This is the backbone of a vertical focus drive that carries a camera over a specimen. Datum: the lead screw's axis; heights run from the part's lower end.

- A clamp 50 mm long grips it from behind by a 38 mm, 45° dovetail. The clamp's floor is 16.5 mm behind the axis.
- Two end blocks, 41.9 mm wide, have their backs 8 mm behind the axis and stand at 60.6 to 74.6 and 215 to 229 mm. A motor plate's spigot fills the lower end. Their M3 threads are at ±11.5 mm, at heights 4.5, 65.1 and 224.5.
- A slider 41 mm wide runs between the blocks. Its back reaches 7.5 mm, and a rib 11 mm wide reaches 11.5 mm. Its wings pass out sideways from 6 mm in front of the axis.
- A 19 mm coupler turns below the lower block.
- Switch wires run to both blocks at ±17 mm.
- At its lowest it rests on two buffers at ±11.5 mm, tops at 153 mm.
- Load: 4.2 kg, 59.5 mm in front of the axis.
- 40 a year, dry indoor use.

The blocks, slider and clamp must share one straight piece, so I mill it from 6061 flat bar: dovetail and holes first, then the channel.

The channel is 42 mm wide with its floor 8 mm behind the axis. It locates the blocks and leaves the slider 0.5 mm each side. The walls stop 5 mm in front of the axis, 1 mm short of the wings. A groove 17 mm wide and 4 mm deeper clears the slider's rib and the coupler.

That leaves 4.5 mm behind the groove. The load bends it by 41 N x 76 mm = 3.1 N m. Even if only a strip 29 mm wide and 4.5 mm thick carried this, the stress would be 3,120 / 98 = 32 MPa.

Six countersunk M3 holes keep the screw heads flush with the dovetail's face. Two M4 threads at 156.5 mm take stop screws, whose 7 mm heads land on the buffers. Wire grooves 2 mm wide have a shallow step for a bonded cover.

The part in build123d (millimetres):

```python
"""Rail base."""

from build123d import *

CLEARANCE = {2: 2.4, 3: 3.4, 4: 4.5, 5: 5.5, 6: 6.6}
COUNTERSINK = 2.24  # times the thread, ISO 10642
CAP_HEAD = {2: 3.8, 3: 5.5, 4: 7, 5: 8.5, 6: 10}
PLATE_T = 8
PLATE_PAD_T = 1
PLATE_TOP = PLATE_PAD_T + PLATE_T
FOOT_H = 28
FRAME_T = 8
FRAME_Z = PLATE_TOP + FOOT_H
FRAME_TOP = FRAME_Z + FRAME_T
COLUMN_L = 425
ROW_PITCH, ROW_TOP, ROW_COUNT = 20, 22, 13
ROW_HEIGHTS = [COLUMN_L - ROW_TOP - k * ROW_PITCH for k in range(ROW_COUNT)]
DOVETAIL_W, DOVETAIL_LAND = 38, 0.5
CLAMP_L = 50
CLAMP_Z = FRAME_TOP + ROW_HEIGHTS[7] - ROW_PITCH / 2
BUFFER_T = 3
RAIL_W, RAIL_L, RAIL_TOP = 46, 229, 402
RAIL_FOOT = RAIL_TOP - RAIL_L
RAIL_BACK, RAIL_STEP, RAIL_WALL_Y, RAIL_CHAMFER = 16.5, 11.5, -5, 2
CHANNEL_W, CHANNEL_FLOOR, GROOVE_W, GROOVE_FLOOR, GROOVE_END, GROOVE_R = 42, 8, 17, 12, 6, 4.5
WIRE_X, WIRE_GROOVE_W, WIRE_GROOVE_D = 17, 2, 2
STRIP_SEAT_W = 4
STRIP_SEAT_D = 0.6
RAIL_SCREW_X = 11.5
RAIL_SCREW_END = 4.5
FOCUS_TRAVEL = 100
FOCUS_MARGIN = 0.2
BLOCK_L = 14
SLIDER_L = 40
SPAN = SLIDER_L + FOCUS_TRAVEL + 2 * FOCUS_MARGIN
TOP_BLOCK_Z = RAIL_TOP - BLOCK_L
LOW_BLOCK_Z = TOP_BLOCK_Z - SPAN
BLOCK_SCREW_Z = BLOCK_L - RAIL_SCREW_END
RAIL_SCREW_HEIGHTS = [RAIL_SCREW_END, LOW_BLOCK_Z - BLOCK_SCREW_Z - RAIL_FOOT, RAIL_L - RAIL_SCREW_END]
RAIL_STOP_Z = CLAMP_Z + CLAMP_L / 2 + BUFFER_T + CAP_HEAD[4] / 2 - RAIL_FOOT
HANG = (Align.CENTER, Align.CENTER, Align.MAX)
UP = (0, 0, 1)
RIGHT = (1, 0, 0)
BACK = (0, 1, 0)


def facing(at, out, across=None):
    """The place on a face at `at` whose z points out of it."""
    return Location(Plane(at, z_dir=out, x_dir=across or (RIGHT if out[0] == 0 else BACK)))


def bored(d, depth, lead_in=0):
    """A flat-bottomed hole, with a chamfer at its mouth."""
    Cylinder(d / 2, depth, align=HANG, mode=Mode.SUBTRACT)
    if lead_in:
        Cone(d / 2, d / 2 + lead_in, lead_in, align=HANG, mode=Mode.SUBTRACT)


def countersunk(d, depth):
    CounterSinkHole(CLEARANCE[d] / 2, COUNTERSINK * d / 2, depth, 90)


FLANK_ROOT = DOVETAIL_W / 2 + DOVETAIL_LAND  # where a jaw's flank meets its floor
RAIL_NECK = FLANK_ROOT - (RAIL_BACK - RAIL_STEP)
WIRE_GROOVES = [(WIRE_X, RAIL_SCREW_HEIGHTS[1]), (-WIRE_X, RAIL_SCREW_HEIGHTS[2])]  # to the home switch and to the top switch

with BuildPart() as base:
    with BuildSketch():
        with BuildLine():
            Polyline((0, CHANNEL_FLOOR), (CHANNEL_W / 2, CHANNEL_FLOOR), (CHANNEL_W / 2, RAIL_WALL_Y), (RAIL_W / 2, RAIL_WALL_Y), (RAIL_W / 2, RAIL_STEP - RAIL_CHAMFER), (RAIL_W / 2 - RAIL_CHAMFER, RAIL_STEP),
                     (RAIL_NECK, RAIL_STEP), (DOVETAIL_W / 2, RAIL_BACK - DOVETAIL_LAND), (DOVETAIL_W / 2, RAIL_BACK), (0, RAIL_BACK), close=True)
        make_face()
        mirror(about=Plane.YZ)
    extrude(amount=RAIL_L, dir=UP)
    with BuildSketch(Plane.XZ.offset(-GROOVE_FLOOR)):  # room for the slider's rib and the coupler
        with Locations((0, 0)):
            RectangleRounded(GROOVE_W, 2 * (RAIL_L - GROOVE_END), GROOVE_R)
    extrude(amount=GROOVE_FLOOR - CHANNEL_FLOOR, mode=Mode.SUBTRACT)
    for width, depth in ((STRIP_SEAT_W, STRIP_SEAT_D), (WIRE_GROOVE_W, WIRE_GROOVE_D)):
        with BuildSketch(Plane.XZ.offset(-CHANNEL_FLOOR)):
            for x, end in WIRE_GROOVES:
                with Locations((x, 0)):
                    SlotCenterToCenter(2 * end, width, rotation=90)
        extrude(amount=-depth, mode=Mode.SUBTRACT)
    with Locations(*[facing((s * RAIL_SCREW_X, RAIL_BACK, z), BACK) for z in RAIL_SCREW_HEIGHTS for s in (-1, 1)]):
        countersunk(3, RAIL_BACK - CHANNEL_FLOOR)
    with Locations(*[facing((s * RAIL_SCREW_X, RAIL_BACK, RAIL_STOP_Z), BACK) for s in (-1, 1)]):
        bored(4, RAIL_BACK - CHANNEL_FLOOR)

result = base.part
```
